The dust box of a robot vacuum cleaner needs a cover that stays shut while the box is carried to the bin, then opens with one thumb. Origin: the robot's centre, at the height of the box's rim; y forward, in mm.

- Box mouth inside: 128.4 wide, straight front at y 12.8, rear arc of radius 82.7 about the origin. Its corners have radii of 8.2 at the front and 20.2 at the rear. Its wall is 1.2 thick.
- Barbs on the box's sides at x ±65.4, y −20: 8 wide, 0.85 proud, undersides 9.5 below the rim.
- Side pockets round the barbs: out to x ±71, 19 long, 15.7 deep.
- The robot's lid presses on the cover at 1.2 above the rim.
- The box is lifted out by this cover, with 50 g inside.
- Below it, a filter ring ends 6.2 under the rim, centred at y −54.5, radius 25.
- The user should see when the box is full. 200,000 a year.

Seeing the dust asks for a clear plastic, and the catches for one that bends, so the cover is moulded in clear ABS. The lid's height sets the brim at 1.2 mm.

A rim 4.4 mm deep slips into the box with 0.15 mm of play. In use, the fan's full 300 Pa on some 11,000 mm² would add 3.3 N to hold the brim down, but the filter lies between the box and the fan and takes much of it, so it is the lid that must hold the brim.

A strap on each side reaches down over a barb, which enters a window in it. The strap is 14 mm wide and 1.2 thick. It gives 0.7 mm over 9.5 mm, a strain of 1.5 × 1.2 × 0.7 / 9.5² = 1.4 %. The inside corner where the strap meets the brim is stretched each time. It has a radius of 0.5 mm, which adds about a fifth to the strain there: 1.4 × 1.2 = 1.7 %, low enough for repeated use. A strap 1.5 mm thick would take 1.7 % before the corner is counted; a sharp corner would about double that, to some 3.5 %, and clear ABS would craze and crack in time, while the radius alone would still leave 1.7 × 1.3 = 2.2 %. The window begins 1 mm below the brim, where only two legs of 2.6 mm carry the bending, so its upper corners have a radius of 1 mm, which stays well above the barb. The box's designer is asked for a chamfer of 0.6 mm on the rim's outer edge, 15 mm long under each strap, to clear the radius at the brim; without it the brim would stand 0.3 mm off the rim. The strap's end slopes outward as a thumb tab, which frees the strap and peels the cover off.

Two finger wells, 20 × 16 mm and 7 deep, leave a bridge between them to lift the box by. They lie ahead of the filter.

The part in CadQuery (millimetres):

```python
"""Dust cover. Heights are counted from the floor: the box's rim, the brief's zero, is at z = 46.2."""

import math
import cadquery as cq

WALL = 1.6
THIN = 1.2
DRAFT = 1.0
WELL_HALF = 66.0
WELL_FRONT = 14.6
WELL_R = 84.5
BOX_GAP = 0.6
BOX_TOP = 46.2
GRIP_X = 16.0
GRIP_Y = -20.0
CATCH_X = WELL_HALF - BOX_GAP
CATCH_Z = 36.7
CATCH_W = 8.0
PLUG_DEPTH = 4.4
PLUG_PLAY = 0.15
STRAP_W, STRAP_T, TAB_Z, TAB_OUT = 14.0, 1.2, 32.4, 2.4  # about 3 N on its tab free a strap
STRAP_ROOT_R, WINDOW_R = 0.5, 1.0  # the box's rim needs a chamfer of 0.6 under each strap, to clear the first
SIDES = (1, -1)


def arched(half, front, radius, front_corner, rear_corner, grow, root, tip):
    """Straight at the front and sides, an arc about the robot's centre at the rear.
    It narrows by the draft from height root toward height tip."""
    x, y, r = half + grow, front + grow, radius + grow
    f, c = front_corner + grow, rear_corner + grow
    # centre of the rear corner, and the point where it meets the rear arc
    cx = x - c
    cy = -math.sqrt((r - c) ** 2 - cx**2)
    tx, ty = cx * r / (r - c), cy * r / (r - c)
    return (
        cq.Workplane("XY", origin=(0, 0, root))
        .moveTo(x - f, y)
        .threePointArc((x - f + f * math.sqrt(0.5), y - f + f * math.sqrt(0.5)), (x, y - f))
        .lineTo(x, cy)
        .tangentArcPoint((tx, ty), relative=False)
        .threePointArc((0, -r), (-tx, ty))
        .tangentArcPoint((-x, cy), relative=False)
        .lineTo(-x, y - f)
        .tangentArcPoint((-x + f, y), relative=False)
        .close()
        .extrude(tip - root, taper=DRAFT)
    )


def well(grow, root, tip):
    return arched(WELL_HALF, WELL_FRONT, WELL_R, 10, 22, grow, root, tip)


def grip_wells(w):
    return (
        cq.Workplane("XY", origin=(0, 0, BOX_TOP + THIN))
        .pushPoints([(s * GRIP_X, GRIP_Y) for s in SIDES])
        .rect(10, 6)
        .offset2D(5 + w)
        .extrude(-(THIN + 6 + w), taper=3)
    )


def strap_back():
    """The side of a strap that faces the box, from the brim down to the end of the thumb tab."""
    x = CATCH_X + 0.15
    return [(x - 0.1, BOX_TOP), (x + 0.03, CATCH_Z - 2.2), (x + TAB_OUT, TAB_Z)]


def make_strap():
    """It snaps over the box's barb; a thumb under the tab frees it and peels the cover off."""
    root, knee, tip = strap_back()
    strap = (
        cq.Workplane("XZ")
        .polyline([
            (CATCH_X - 1, BOX_TOP + THIN),
            (CATCH_X - 1, BOX_TOP),
            root,
            knee,
            tip,
            (tip[0] + 0.9, tip[1] + 1.1),
            (knee[0] + STRAP_T, knee[1] + 0.7),
            (knee[0] + STRAP_T - 0.03, BOX_TOP + THIN),
        ])
        .close()
        .extrude(STRAP_W / 2, both=True)
        .edges(cq.selectors.NearestToPointSelector((root[0], 0, root[1])))
        .fillet(STRAP_ROOT_R)  # the corner that is stretched when the strap bends
    )
    # the barb's window, rounded at its upper corners
    bottom, top = CATCH_Z - 0.1, BOX_TOP - 1
    window = (
        cq.Workplane("XY", origin=(CATCH_X + 1, 0, bottom))
        .rect(2, CATCH_W + 0.8)
        .extrude(top - bottom)
        .edges(">Z and |X")
        .fillet(WINDOW_R)
    )
    return strap.cut(window)


def make_dust_cover():
    plug = -BOX_GAP - THIN - PLUG_PLAY
    # rim that slips into the box; the lid and the suction press the brim tight
    rim = well(plug, BOX_TOP, BOX_TOP - PLUG_DEPTH).faces("<Z").edges().chamfer(0.3)
    strap = make_strap().translate((0, GRIP_Y, 0))
    return (
        well(-BOX_GAP, BOX_TOP, BOX_TOP + THIN)
        .union(rim)
        .cut(well(plug - WALL, BOX_TOP - PLUG_DEPTH, BOX_TOP))
        .union(strap)
        .union(strap.rotate((0, GRIP_Y, 0), (0, GRIP_Y, 1), 180))
        .union(grip_wells(THIN))  # finger wells to lift the box by
        .cut(grip_wells(0))
    )


result = make_dust_cover()
```
